Design the beam of a vacuum gripper that carries two suction heads, which must grip and let go separately. 40 a year. It moves at 40 m/s² with a 1 kg pack on each head, so keep it light. The air brings dust.

Datum: the robot's tool flange, z down, x along the beam. An aluminium coupling hangs from the flange: 44 mm round, 36 long, with a 48 x 4 collar at its lower end and a flat on the collar 22 from the axis, toward -x. The beam is bonded to it. Head stems plug in from below, and are bonded too, at x = ±125, with 24 mm spigots 18 long and shoulders at z = 67. Hose elbows M16 x 1.5 screw in from above at x = ±152, seated at z = 2. A dust trap is screwed under the middle at z = 67 with two M5 at x = ±72. Its two rooms lie from 30 to 58 either side and are 48 wide. Air must pass through them on its way to the hose.

Each head's air has to go down into the trap and up again inside one light beam. Those passages can't be milled from one piece, and 40 a year don't pay for a mould, so it is sintered in PA12.

The beam is 345 x 76 x 65 mm, with 4 mm side walls and 6 mm floor and roof. A 4 mm wall in the middle divides it into two chambers. In each, a 3 mm shelf runs from x = 48 outward, with the stem below it and the hose above. The opening to the trap, from x = 32 to 56, straddles the shelf's inner edge. With the shelf alone the air needn't pass through the trap's room, as the brief demands: the shelf ends 29 mm above the floor, and the air could turn there. So each shelf has a 3 mm wall on its inner edge, from x = 45 to 48 and across the whole chamber, down to the underside at z = 67. It divides the opening, and leaves 8 mm for the way down and 13 mm for the way up.

A pack pulls 1 kg × 50 m/s² = 50 N at 125 mm, about 6 Nm, which a box of this size hardly feels. The beam hangs on the coupling's collar, and the flat stops it from turning. The glue keeps it from lifting when the robot starts down at 40 m/s², faster than the beam would fall. The M16 and M5 holes are sized for bonded brass inserts, because threads in nylon would wear.

The part in CadQuery (millimetres):

```python
"""Manifold. A hollow beam with a chamber for each head. The air goes from a stem under the shelf, down into its room of the dust trap, up behind the shelf's wall, and back over the shelf to the hose.
Z is up here, and the tool flange is at z = -30."""

import cadquery as cq

SIDES = (-1, 1)
FLANGE_Z = -30
COUPLING_D = 44
COUPLING_L = 36
COUPLING_COLLAR = (48, 4)
MANIFOLD_L, MANIFOLD_Z, STEM_X, STEM_D = 345, (-97, -32), 125, 30
MANIFOLD_W, MANIFOLD_WALL = 76, 4
INSERTS = {5: (7, 9), 16: (20, 12)}  # thread: outside and length of its bonded insert
TRAP_SCREW = 72
TRAP_ROOM = (30, 58)
SHELF_X = 48
SHELF_Z = (-62, -59)
SHELF_WALL = 3  # from a shelf's inner edge down to the underside; it sends the air through the trap
NIPPLE_X = 152


def block(xs, ys, zs):
    """A box between two values on each axis."""
    (x0, x1), (y0, y1), (z0, z1) = sorted(xs), sorted(ys), sorted(zs)
    return cq.Workplane("XY", origin=(x0, y0, z0)).box(x1 - x0, y1 - y0, z1 - z0, centered=False)


def boss(diameter, x, z, length):
    """Round bosses that run along Z from the height z, one at x on each side."""
    points = [(s * x, 0) for s in SIDES] if x else [(0, 0)]
    return cq.Workplane("XY", origin=(0, 0, z)).pushPoints(points).circle(diameter / 2).extrude(length)


(low, top), l, w, t, (collar, high) = MANIFOLD_Z, MANIFOLD_L / 2, MANIFOLD_W / 2, MANIFOLD_WALL, COUPLING_COLLAR

manifold = block((-l, l), (-w, w), (low, top)).edges("|Z").fillet(24).faces("|Z").edges().chamfer(4)

chambers = block((t - l, l - t), (t - w, w - t), (low + t + 2, top - t - 2)).edges("|Z").fillet(24 - t)
chambers = chambers.cut(block((-t / 2, t / 2), (-w, w), (low, top)))
for s in SIDES:
    chambers = chambers.cut(block((s * SHELF_X, s * l), (-w, w), SHELF_Z))
    chambers = chambers.cut(block((s * (SHELF_X - SHELF_WALL), s * SHELF_X), (-w, w), (low, SHELF_Z[1])))

coupling_seat = boss(collar + 0.3, 0, low, FLANGE_Z - COUPLING_L + high - low).cut(
    block((-collar, -COUPLING_D / 2 - 0.2), (-w, w), (low, top))
)

manifold = (
    manifold.cut(chambers)
    .union(boss(collar + 2 * t, 0, low, top - low))
    .union(boss(STEM_D + 4, STEM_X, low, 20))
    .union(boss(28, NIPPLE_X, top, -14))
    .union(boss(14, TRAP_SCREW, low, 18))
    .cut(boss(COUPLING_D + 0.3, 0, low, top - low))
    .cut(coupling_seat)
    .cut(boss(24.4, STEM_X, low, 20))
    .cut(boss(16.6, NIPPLE_X, top, -14))
    .cut(boss(5.6, TRAP_SCREW, low, 14))
    .cut(boss(INSERTS[16][0] + 0.3, NIPPLE_X, top, -INSERTS[16][1]))
    .cut(boss(INSERTS[5][0] + 0.3, TRAP_SCREW, low, INSERTS[5][1]))
)

for s in SIDES:
    for x0, x1 in ((TRAP_ROOM[0] + 2, SHELF_X - SHELF_WALL), (SHELF_X, TRAP_ROOM[1] - 2)):  # the way up and the way down
        manifold = manifold.cut(block((s * x0, s * x1), (-20, 20), (low, low + t + 2)).edges("|Z").fillet(3))

result = manifold
```
